A serving robot's head bridges two legs and needs an outer shell. Heights are from the seam over the legs, 0.5 mm above the leg covers, plan positions from the robot's middle, y to the back.

- Two posts, tapped M5, end at 247.5 mm, at x = ±189, y = 95 mm. Their screws must be reachable from above and can be hidden.
- Leg covers: 2.5 mm walls, about 500 mm apart outside. Each has rebates 6 mm deep in its top edge, on its inner side, from y = −50 to 30 and 50 to 140 mm, behind a 1.15 mm outer lip. The shell's edge must not spread there.
- Screen front: a plane 55° from level, at y = 75 mm where the height is 285 mm. At a height of 94 mm it bends, with a radius of 40 mm, and drops almost upright to y = −60 mm at the seam.
- Control panel, 282 × 90.5 mm, front edge at y = 79 mm: stands at 276 mm on four screws from below. Switches, a camera and a microphone's lead reach through beneath it.
- Opening between the legs: 408 mm wide at the seam, 126 mm high. Its lining is fixed to the frame, and ends 0.5 mm inside the shell's back wall.
- Pushes of 50 N from behind.
- Technicians lift it off for repairs. Three leads, to the two switches and the microphone, have loops that let it rise 200 mm to be unplugged.
- 2,400 a year.

The shell must come off quickly, so I hold it with two screws only and let its edge do the rest. It is one ABS moulding with 2.5 mm walls.

Each screw sits in a well about 15 mm wide, whose floor lies on a post. Along the lower edge the inner part of the wall runs on 6 mm as tongues, about 1.1 mm thick, in two lengths a side. They drop into the leg covers' rebates, where the outer lip keeps the edge from spreading. Their ends taper to find the way in. Pushed from behind, the back wall's lower edge gives 0.5 mm and then lies on the opening's lining.

A tub, 9 mm below the crown, carries the control panel with 0.5 mm of gap all round. Its floor is open for the switches, the camera and a microphone lead, and has holes for the four screws.

Everything is drawn upright, so the mould opens straight up and down; the skirt leans in by 0.7° to release. The mould parts along the whole screen front, down to the seam, and the opening between the legs. A bevel sweeps round the back and down both sides.

The model, in build123d:

```python
"""Arch. Here z counts from the floor: the brief's heights start at z = 990."""

import functools
import math
from build123d import *

SIDES = (-1, 1)  # left, right
FAR = 700
WALL, GAP, DRAFT = 2.5, 0.5, 1.0  # of the moulded covers
CLEAR = {3: 3.4, 4: 4.5, 5: 5.5, 6: 6.6, 8: 9}  # clearance holes
CROWN_Z, SEAM_Z, ROOF_Z = 1275, 990, 1117
LEG_IN = 204
LEG_FRONT = -60
LEG_FLARE = (8, 15)
OPENING_R = 34
FASCIA_TOP = 75
FASCIA_ANGLE = 55
KNEE_Y = -59
KNEE_R = 40
ARCH_ROWS = [(0, 192.5, 24, 0, 174, 0), (45, 192, 24, 42, 173.5, 0.1), (90, 190, 25, 84, 170.7, 1), (132, 186.3, 30, 122, 165, 3),
             (170, 178.5, 38, 156, 154.3, 7), (200, 165, 52, 184, 139, 14), (221, 145.5, 68, 205, 121.5, 26.5), (234, 122, 86, 220, 101, 44.5),
             (242, 94, 106, 229.5, 77, 70), (246.5, 63, 138, 236, 52, 112), (249, 32, 183, 240.7, 28, 167), (250, 1, 228, 244.4, 0, 216),
             (249.5, -32, 257, 246.7, -32, 250), (248, -66, 274, 248, -66, 268)]
SKIRT_DRAFT = 0.7
LAP_H, LAP_LIP, LAP_PLAY, LAP_SPANS = 6, 1.15, 0.2, [(-50, 30), (50, 140)]  # the arch's tongues in the leg covers' rebates
PLUG_X, PLUG_Y, PLUG_D, WELL_FLOOR = 189, 95, 15, 1240
PANEL_X = 141
PANEL_FRONT = 79
PANEL_BOW = 169.5
PANEL_Y = 121
PANEL_SINK = 9
STOP_X = -102
STOP_WELL = 68
BUTTON_X = 102
BUTTON_D = 33
WINDOW_Y = 129.5
WINDOW_D = 57
MICROPHONE_LEAD = (46, 92)  # its hole in the tub's floor
PANEL_SCREWS = [(x * 52, y) for x in SIDES for y in (108, 148)]
SLOPE = math.tan(math.radians(FASCIA_ANGLE))


def lean(height, angle=DRAFT):
    return height * math.tan(math.radians(angle))


def across(y):
    """A sketch plane for front views: its x is x and its y is z, and it faces the front."""
    return Plane.XZ.offset(-y)


def block(x0, x1, y0, y1, z0, z1):
    return Solid.make_box(x1 - x0, y1 - y0, z1 - z0, Plane((x0, y0, z0)))


def post(x, y, z0, z1, d0, d1=None):
    """An upright cylinder, or a cone from d0 at its foot to d1."""
    foot = Plane((x, y, z0))
    return Solid.make_cylinder(d0 / 2, z1 - z0, foot) if d1 is None else Solid.make_cone(d0 / 2, d1 / 2, z1 - z0, foot)


def polygon(plane, points, rounds=()):
    """A face through the points; rounds gives the radius at each, or 0."""
    with BuildSketch(plane) as shape:
        add(Face(Wire.make_polygon(points if sum(a[0] * b[1] - a[1] * b[0] for a, b in zip(points, [*points[1:], points[0]])) > 0 else points[::-1])))
        for point, radius in zip(points, rounds):
            if radius:
                fillet(shape.vertices().sort_by_distance((*point, 0))[0], radius)
    return shape.sketch.face()


def lofted(*faces):
    return Solid.make_loft([face.outer_wire() for face in faces], ruled=True)


HEM_Z, NOSE_Y = SEAM_Z - 10, -80


@functools.cache
def rails(inset=0.0):
    """The lines that span the arch, from the left leg's front round the back to the right's: hem, foot of the bevel, crease, and the crease carried forward."""
    rows = [(-r[0], *r[1:3], -r[3], *r[4:]) for r in ARCH_ROWS[:0:-1]] + ARCH_ROWS
    hem, crease = [Vector(r[0], r[1], HEM_Z) for r in rows], [Vector(r[3], r[4], CROWN_Z - r[5]) for r in rows]
    along = lambda line, k: (line[min(k + 1, len(line) - 1)] - line[max(k - 1, 0)]).normalized()
    out = [Vector(-along(hem, k).Y, along(hem, k).X, 0) for k in range(len(rows))]
    foot = [Vector(r[0], r[1], CROWN_Z - r[2]) - n * lean(CROWN_Z - r[2] - HEM_Z, SKIRT_DRAFT) for r, n in zip(rows, out)]
    lines = []
    for k in range(len(rows)):
        run = along(crease, k)
        top, bevel = Vector(-run.Z, 0, run.X).normalized(), along(foot, k).cross(foot[k] - crease[k]).normalized()
        mitre = lambda a, b: (a + b) * (inset / (1 + a.dot(b)))
        points = [hem[k] - out[k] * inset, foot[k] - mitre(out[k], bevel), crease[k] - mitre(bevel, top)]
        if k in (0, len(rows) - 1):
            points = [Vector(math.copysign(abs(hem[k].X) - inset, hem[k].X), hem[k].Y, p.Z) for p in (hem[k], foot[k], crease[k])]
        lines.append([*points, Vector(points[2].X, NOSE_Y, points[2].Z)])
    steps = [0.0]
    for a, b in zip(foot, foot[1:]):
        steps.append(steps[-1] + (b - a).length)
    return [Edge.make_spline(list(line), parameters=steps) for line in zip(*lines)]


@functools.cache
def hood(inset=0.0):
    """The head's full body: skirt, sweeping bevel and crowned top."""
    lines = rails(inset)
    ends = [[line @ k for line in lines] for k in (0, 1)]
    left, right = (Vector(end[3].X, NOSE_Y, HEM_Z) for end in ends)
    faces = [Face.make_surface_from_curves(a, b) for a, b in zip(lines, lines[1:])]
    faces += [Face(Wire.make_polygon([*end, toe])) for end, toe in zip(ends, (left, right))]
    faces += [Face(Wire([line, *Wire.make_polygon([line @ 1, right, left, line @ 0], close=False).edges()])) for line in (lines[0], lines[3])]
    return Solid(Shell(faces)).fix()


def fascia_line(inset):
    """The fascia's side view, (y, z) from above the crown, over the knee, to below the seam."""
    back, knee_y = inset / math.sin(math.radians(FASCIA_ANGLE)), KNEE_Y + inset
    knee_z = CROWN_Z - (FASCIA_TOP + back - knee_y) * SLOPE
    return [(FASCIA_TOP + back + 30 / SLOPE, CROWN_Z + 30), (knee_y, knee_z), (knee_y + (LEG_FRONT - KNEE_Y) * 1.5, knee_z - (knee_z - SEAM_Z) * 1.5)]


@functools.cache
def ahead(inset=0.0):
    """All that lies in front of the fascia's face, or of a face so far behind it."""
    line = fascia_line(inset)
    side = polygon(Plane.YZ.offset(-FAR / 2), [*line, (-FAR / 2, line[2][1]), (-FAR / 2, line[0][1])], [0, KNEE_R - inset])
    return Solid.extrude(side, (FAR, 0, 0))


def opening(y, wider, higher):
    """A section of the opening under the head."""
    x, z = LEG_IN + wider, ROOF_Z - 1 + higher
    foot, top = x + lean(40), x - lean(z - SEAM_Z)
    return polygon(across(y), [(-foot, SEAM_Z - 40), (foot, SEAM_Z - 40), (top, z), (-top, z)], [0, 0, OPENING_R + wider, OPENING_R + wider])


@functools.cache
def tunnel(grow=0.0):
    """The opening, flared at the front."""
    y = LEG_FRONT + LEG_FLARE[1] + grow / 4
    return lofted(opening(y - 2 * LEG_FLARE[1], grow + 2 * LEG_FLARE[0], grow), opening(y, grow, grow), opening(FAR / 2, grow, grow))


def below_seam(rise=0.0):
    return block(-FAR, FAR, -FAR, FAR, 0, SEAM_Z + rise)


def hem_plan(inset, z):
    hem = rails(inset)[0]
    return Face(Wire([hem, Edge.make_line(hem @ 1, hem @ 0)])).translate((0, 0, z - HEM_Z))


def hem_tongues():
    """What stays of the arch's wall under the seam: its inner half, in two lengths a side that taper for a lead-in."""
    z0, z1, taper = SEAM_Z - LAP_H, SEAM_Z + 1, 1
    with BuildPart() as tongues:
        for y0, y1 in LAP_SPANS:
            extrude(polygon(Plane.YZ, [(y0 + taper, z0), (y1 - taper, z0), (y1, z1), (y0, z1)]), amount=FAR, both=True)
        add(lofted(hem_plan(LAP_LIP + LAP_PLAY + 0.15, z0 - 1), hem_plan(LAP_LIP + LAP_PLAY - 0.05, z1 + 1)), mode=Mode.INTERSECT)
    return tongues.part


def panel_plan(inset, z):
    """The oblong of the top panel: straight in front, bowed behind."""
    radius = PANEL_Y - PANEL_FRONT
    x, r, sag = PANEL_X - radius, radius - inset, PANEL_BOW - PANEL_Y - radius
    angle = 2 * math.atan(sag / x)
    joint, toe = (x + r * math.sin(angle), PANEL_Y + r * math.cos(angle), z), (x, PANEL_Y - r, z)
    flip = lambda p: (-p[0], *p[1:])
    return Face(Wire([Edge.make_line(flip(toe), toe), Edge.make_three_point_arc(toe, (x + r, PANEL_Y, z), joint),
                      Edge.make_three_point_arc(joint, (0, PANEL_BOW - inset, z), flip(joint)), Edge.make_three_point_arc(flip(joint), (-x - r, PANEL_Y, z), flip(toe))]))


TUB_Z = CROWN_Z - PANEL_SINK


def plug_well(side, inset=0.0):
    return post(side * PLUG_X, PLUG_Y, WELL_FLOOR - inset, CROWN_Z, PLUG_D + 2 * inset - 0.6, PLUG_D + 2 * inset + 0.6)


@functools.cache
def arch_body(inset=0.0):
    """The head with the tub for the top panel and the two screw wells."""
    with BuildPart() as body:
        add(hood(inset))
        add(lofted(panel_plan(-GAP - inset, TUB_Z - inset), panel_plan(-GAP - inset - lean(12), CROWN_Z + 3)), mode=Mode.SUBTRACT)
        add([plug_well(side, inset) for side in SIDES], mode=Mode.SUBTRACT)
    return body.part


with BuildPart() as arch:
    add(arch_body())
    add(arch_body(WALL), mode=Mode.SUBTRACT)
    add(ahead(), mode=Mode.SUBTRACT)
    add(tunnel(), mode=Mode.SUBTRACT)
    add(below_seam() - hem_tongues(), mode=Mode.SUBTRACT)
    with BuildSketch(Plane.XY.offset(TUB_Z + 1)):  # in the tub's floor
        with Locations((STOP_X, PANEL_Y)):
            Circle(STOP_WELL / 2 + 1)
        with Locations((0, WINDOW_Y)):
            Circle(WINDOW_D / 2)
        with Locations((BUTTON_X, PANEL_Y)):
            Circle(BUTTON_D / 2 + 5)
        with Locations(PANEL_SCREWS):
            Circle(2)
        with Locations(MICROPHONE_LEAD):
            Circle(4)
    extrude(amount=-WALL - 2, mode=Mode.SUBTRACT)
    add([post(side * PLUG_X, PLUG_Y, WELL_FLOOR - 5, WELL_FLOOR + 1, CLEAR[5]) for side in SIDES], mode=Mode.SUBTRACT)

result = arch.part
```
